- Visible face plate of a control panel. It frames a keypad, holds down the keypad's rim and carries the power switch.
- It lies in a channel 42 mm high and 315 mm long, open at both ends. Datum: the channel's middle.
- The keypad's film is 248.5 x 41.1 mm, centred at x = 10.5 and level with the channel floor. Its markings fill x = -110 to 131 and y = -18 to 17.
- The rocker switch snaps into a 12 x 27.2 mm opening at (-124.7, 0) and grips a 1.2 mm panel.
- Two 6-32 screws pass through at (±146.2, 0) and also earth the plate.
- Wiped daily with water and alcohol in a cleanroom.
- 200 a year.

The rocker's snap wings set the thickness at 1.2 mm. Brushed 304, laser cut and passivated, stands the wiping and makes bare contact with the earthing screws.

At 314 x 41.6 mm the plate has 0.2 mm clearance above and below in the channel. Its window is 245 x 38 mm with 3.2 mm corners. It clears all the markings and laps the film by 1.75 mm at the ends and 1.55 mm along the long sides, enough for a bonded rim.

That leaves strips only 1.8 mm wide above and below the window. They are wider than the sheet is thick, so they cut cleanly, but they bend easily until bonded, and the plate must be handled flat. The screw holes are 3.9 mm, to allow for position errors.

The part in CadQuery (millimetres):

```python
"""Fascia."""

import cadquery as cq

CLEAR_M35 = 3.9
FASCIA_W, FASCIA_H, FASCIA_T = 314, 41.6, 1.2
FRONT_SCREWS = [(-146.2, 0), (146.2, 0)]
PAD_X = 10.5
PAD_W = 245
PAD_H = 38
PAD_R = 3.2
ROCKER = (-124.7, 0)
ROCKER_CUT = (12, 27.2)


def windows(places, w, h, r):
    return (
        cq.Workplane("XY")
        .pushPoints(places)
        .rect(w, h)
        .extrude(FASCIA_T)
        .edges("|Z")
        .fillet(r)
    )


result = (
    cq.Workplane("XY")
    .rect(FASCIA_W, FASCIA_H)
    .extrude(FASCIA_T)
    .edges("|Z")
    .fillet(0.5)
    .cut(windows([(PAD_X, 0)], PAD_W, PAD_H, PAD_R))
    .cut(windows([ROCKER], *ROCKER_CUT, 0.4))
    .cut(cq.Workplane("XY").pushPoints(FRONT_SCREWS).circle(CLEAR_M35 / 2).extrude(FASCIA_T))
)
```
